Bags of different widths need a gripper's side plates set in or out by 100 mm, and each plate rides on two of these sliders, 400 mm apart, along straight 14 mm stainless rods; 1,200 are needed a year. A 6 mm stainless gusset is welded along the top of each over 24 mm, and an operator must be able to lock it anywhere by hand tool. Once locked it holds 385 N along the rod, applied 91 mm above the rod's axis; it passes between bag and stack, so it may stand no more than 10 mm below the rod, and it gets dust and wash water.

A plain turned sleeve of 304 slides on the rod and welds to the gusset. The bore is 14.5 mm. Half a millimetre of play lets two collars run on two welded rods that are never quite parallel.

The load tips the collar with 385 × 0.091 = 35 N m, so length matters. I make it 30 mm, which also holds the 24 mm weld. The outside is 27 mm. That gives a 6.25 mm wall, enough for six turns of an M6 thread, and stands under 7 mm below the rod.

One M6 set screw from below locks it, pressing the rod against the top of the bore. The screw sinks into the wall, so nothing catches on the bag beneath. Its thread is cut after welding, which would otherwise distort it. The grip under full swing still has to be tested.

The part in build123d (millimetres):

```python
"""Centring collar. The rod runs along z; +y points down in use, so the set screw enters from there and the gusset is welded on the -y side."""

from collections import namedtuple
from functools import cache
from build123d import *

Y = Vector(0, 1, 0)
Hole = namedtuple("Hole", "at way d depth thread pitch reamed sunk", defaults=(0, 0, False, 0))
COARSE = {3: 0.5, 4: 0.7, 5: 0.8, 6: 1, 8: 1.25, 10: 1.5, 12: 1.75, 16: 2, 24: 3}
COLLAR_D = 27
COLLAR_BORE = 14.5
COLLAR_L = 30


def tap_drill(hole):
    return round(hole.d - (hole.pitch or COARSE[hole.d]) + 0.01, 1) if hole.thread else hole.d


def machine(seats=(), holes=()):
    """Cuts seats and holes out of the part that is being built."""
    for seat in seats:
        r, lead = seat.d / 2, seat.lead * seat.fit
        mouth = [(r, seat.height - lead), (r + lead, seat.height)] if lead else [(r, seat.height)]
        half = Wire.make_polygon([(a, 0, b) for a, b in [(0, 0), (r, 0), *mouth, (0, seat.height)]])
        add(Plane(Vector(seat.at), z_dir=seat.way) * Solid.revolve(Face(half), 360, Axis.Z), mode=Mode.SUBTRACT)
    drills = []
    for hole in holes:
        r = tap_drill(hole) / 2
        mouth = [(hole.d / 2, -0.8), (hole.d / 2, hole.thread), (r, hole.thread)] if hole.thread else [(hole.sunk / 2, -0.8), (hole.sunk / 2, 0), (r, hole.sunk / 2 - r)] if hole.sunk else [(r, -0.8)]
        half = Wire.make_polygon([(a, 0, b) for a, b in [(0, -0.8), *mouth, (r, hole.depth), (0, hole.depth + 0.6 * r)]])
        drills.append(Plane(Vector(hole.at), z_dir=hole.way) * Solid.revolve(Face(half), 360, Axis.Z))
    if drills:
        add(drills, mode=Mode.SUBTRACT)


def chamfered(profile):
    """A half section (r, z) with each corner that has a third size cut off by it."""
    points = []
    for before, point, after in zip(profile[-1:] + profile[:-1], profile, profile[1:] + profile[:1]):
        here = Vector(point[:2])
        ends = [here + (Vector(other[:2]) - here).normalized() * point[2] for other in (before, after)] if len(point) > 2 else [here]
        points += [(round(p.X, 3), round(p.Y, 3)) for p in ends]
    return points


def turned(profile, holes=()):
    with BuildPart() as piece:
        with BuildSketch(Plane.XZ):
            with BuildLine():
                Polyline(*chamfered(profile), close=True)
            make_face()
        revolve(axis=Axis.Z)
        machine(holes=holes)
    return piece.part


COLLAR = [(COLLAR_BORE / 2, 0, 0.5), (COLLAR_D / 2, 0, 1), (COLLAR_D / 2, COLLAR_L, 1), (COLLAR_BORE / 2, COLLAR_L, 0.5)]
COLLAR_HOLES = [Hole((0, COLLAR_D / 2, COLLAR_L / 2), -Y, 6, COLLAR_D / 2, thread=10)]


@cache
def make_centring_collar():
    return turned(COLLAR, COLLAR_HOLES)


result = make_centring_collar()
```
